- Operators lock and free a drone's folding arm with this part, by hand, in gloves, often in rain.
- Measured along the arm from its hinge plane, on the tube's axis:
  - root: outside trapezoidal thread 39 × 3, right-hand, from 16 to 25 mm, on a stub with a 17 mm wide slot underneath for the hinge;
  - arm socket: a flange 36.5 mm across, from 25 to 30 mm, to be pulled against the root's end;
  - arm tube: 30 mm outside, from 30 to 466 mm.
- The body's wall allows nothing further in than 15 mm.
- Locked, the joint takes 60 N up or down at the tube's end.
- Unlocked, the part stays on the arm and must not slide down freely when the arm hangs.
- It must not shake loose in flight, and should keep water out of the joint.
- 12,000 a year.

The joint's face sees 60 × 0.44 = 26 N m. If the sleeve takes it all across a 36.5 mm flange, that is about 700 N, all on the side that would open. A union nut holds the flange all round, so it takes this pull above or below, with some 10 MPa in its wall, and hands can tighten it. They can't clamp the face shut against the full load, though: an even pull acts on the axis, 18 mm from the flange's edge, and would have to be 1,450 N, where 4 N m from a gloved hand gives 400 to 500 N. So the face opens slightly from about a third of the load, 17 to 20 N at the tube's end, which is less than an arm lifts in hover, and a shake test must show that the sleeve stays tight.

It is injection moulded in PA6-GF30; thread and O-ring groove are then cut on a lathe. The thread has 0.4 mm of play in diameter, so grit doesn't jam it. A shoulder of 32 mm bore bears on the outer 2.25 mm of the flange. Four turns, 12 mm, take it off the thread.

The sleeve is 46 mm across and 46.5 mm long, with six ribs for wet gloves. Each rib is cored from inside, so that it adds little thickness behind the shoulder. The wall still goes from 3.3 mm over the thread, as moulded, to nearly 6 mm there, so the first mouldings are to be cut open and checked for voids. Near its outer end a groove 34.2 mm across holds a 30 × 2.5 O-ring, squeezed by a sixth on the tube. It seals the sleeve's outer end, resists unscrewing, and keeps a loose sleeve from sliding. The thread's end has no seal, and the root's slot is open below, so spray can still get in there: the joint isn't watertight, and the wires through it must stand water.

CAD program (CadQuery, mm):

```python
"""Lock sleeve. A union nut: its thread takes the root's stub, and its shoulder draws the socket's flange against the stub's end."""

from math import ceil, radians, tan
import cadquery as cq

DRAFT = 1
BUTT = 25
THREAD_D = 39
THREAD_PITCH = 3
THREAD_START = 15
THREAD_DEPTH = 1.25
THREAD_TIP = 1.2
THREAD_ANGLE = 30
THREAD_PLAY = 0.4
THREAD_DRAWN = 0.06
NUT_D, NUT_CORE = THREAD_D + THREAD_PLAY, THREAD_D + THREAD_PLAY - 2 * THREAD_DEPTH
RELIEF_D = NUT_D + 0.1
FLANGE_END = 30
SLEEVE_START, SLEEVE_END, SLEEVE_D, SLEEVE_BARREL_D, COLLAR_D = 15.5, 62, 46, 43.4, 39
SLEEVE_BAND, SLEEVE_WAIST, SLEEVE_NECK, SLEEVE_LIP, SLEEVE_RIBS, SLEEVE_RIB_W, SLEEVE_RIB_FLANK = 18.5, 36, 50, 2, 6, 2.6, 38
SLEEVE_BORE, SLEEVE_FLUTE = (32, 30.6), (3.6, 15)  # the bore at its shoulder and at its lip; a flute cores out each rib
ORING_X = 56.5
ORING_GROOVE = (34.2, 3.3)


def slope(degrees):
    return tan(radians(degrees))


def peg(points, d, height, draft=DRAFT):
    """A drafted boss or core pin of diameter d at its foot, standing at each of the points."""
    cone = cq.Solid.makeCone(d / 2, d / 2 - height * slope(draft), height)
    return points.eachpoint(lambda loc: cone.moved(loc), True)


def turned(profile):
    """A solid of revolution about X from (radius, length) corners."""
    return cq.Workplane("XZ").polyline([(s, r) for r, s in profile]).close().revolve(360, (0, 0, 0), (1, 0, 0))


def thread_grooves(floor_r, depth, start):
    """The turns of a right-hand groove that starts under the axis; a negative depth opens it inward."""
    lip = THREAD_TIP / 2 + abs(depth) * slope(THREAD_ANGLE / 2)
    section = [(floor_r, -THREAD_TIP / 2), (floor_r + depth, -lip), (floor_r + depth, lip), (floor_r, THREAD_TIP / 2)]
    helix = cq.Wire.makeHelix(THREAD_PITCH, THREAD_PITCH, floor_r)
    turn = cq.Workplane("XZ").polyline(section).close().sweep(helix, isFrenet=True).val()
    return [turn.moved(cq.Location(cq.Plane((start + k * THREAD_PITCH, 0, 0), (0, 0, -1), (1, 0, 0))))
            for k in range(ceil((BUTT + 1 - start) / THREAD_PITCH))]


def sleeve_moulding():
    r, barrel, collar, core = SLEEVE_D / 2, SLEEVE_BARREL_D / 2, COLLAR_D / 2, NUT_CORE / 2
    inside = [(SLEEVE_BORE[1] / 2, SLEEVE_END), (SLEEVE_BORE[0] / 2, FLANGE_END), (core - 0.1, FLANGE_END), (core + 0.1, SLEEVE_START)]
    foot = SLEEVE_RIB_W / 2 + (r - collar + 2) * slope(SLEEVE_RIB_FLANK)
    rib = (
        cq.Workplane("YZ", origin=(SLEEVE_BAND - 1, 0, 0))
        .polyline([(collar - 2, -foot), (r, -SLEEVE_RIB_W / 2), (r, SLEEVE_RIB_W / 2), (collar - 2, foot)])
        .close()
        .extrude(SLEEVE_NECK - SLEEVE_BAND + 1)
        .intersect(turned([(barrel - 1, SLEEVE_BAND - 1), (r - 0.1, SLEEVE_BAND - 1), (r - 0.4, SLEEVE_WAIST + 4), (collar - 0.8, SLEEVE_NECK),
                           (collar - 1.3, SLEEVE_NECK), (barrel - 1, SLEEVE_WAIST)]))
    )
    body = turned([(r - 1, SLEEVE_START), (r, SLEEVE_START + 1), (r, SLEEVE_BAND), (barrel, SLEEVE_BAND + 1), (barrel, SLEEVE_WAIST), (collar - 0.6, SLEEVE_NECK),
                   (collar, SLEEVE_NECK + 1), (collar, SLEEVE_END - SLEEVE_LIP), (collar - SLEEVE_LIP, SLEEVE_END), *inside])
    for i in range(SLEEVE_RIBS):
        body = body.union(rib.rotate((0, 0, 0), (1, 0, 0), i * 360 / SLEEVE_RIBS))
    flutes = cq.Workplane("YZ", origin=(FLANGE_END, 0, 0)).polarArray(SLEEVE_BORE[0] / 2, 0, 360, SLEEVE_RIBS)
    return body.cut(peg(flutes, *SLEEVE_FLUTE, 2 * DRAFT))


NUT_MOUTH = [(NUT_D / 2 + 0.4, SLEEVE_START), (NUT_CORE / 2, SLEEVE_START + 1.2)]

groove_d, groove_w = ORING_GROOVE
part = (
    sleeve_moulding()
    .cut(turned([(0, SLEEVE_START), *NUT_MOUTH, (NUT_CORE / 2, BUTT), (RELIEF_D / 2, BUTT), (RELIEF_D / 2, FLANGE_END), (0, FLANGE_END)]))
    .cut(cq.Workplane("YZ", origin=(ORING_X - groove_w / 2, 0, 0)).circle(groove_d / 2).extrude(groove_w))
)
for groove in thread_grooves(NUT_D / 2, -THREAD_DEPTH - 0.6, THREAD_START - THREAD_PITCH / 2 + THREAD_DRAWN):
    part = part.cut(cq.Workplane(obj=groove))

result = part
```
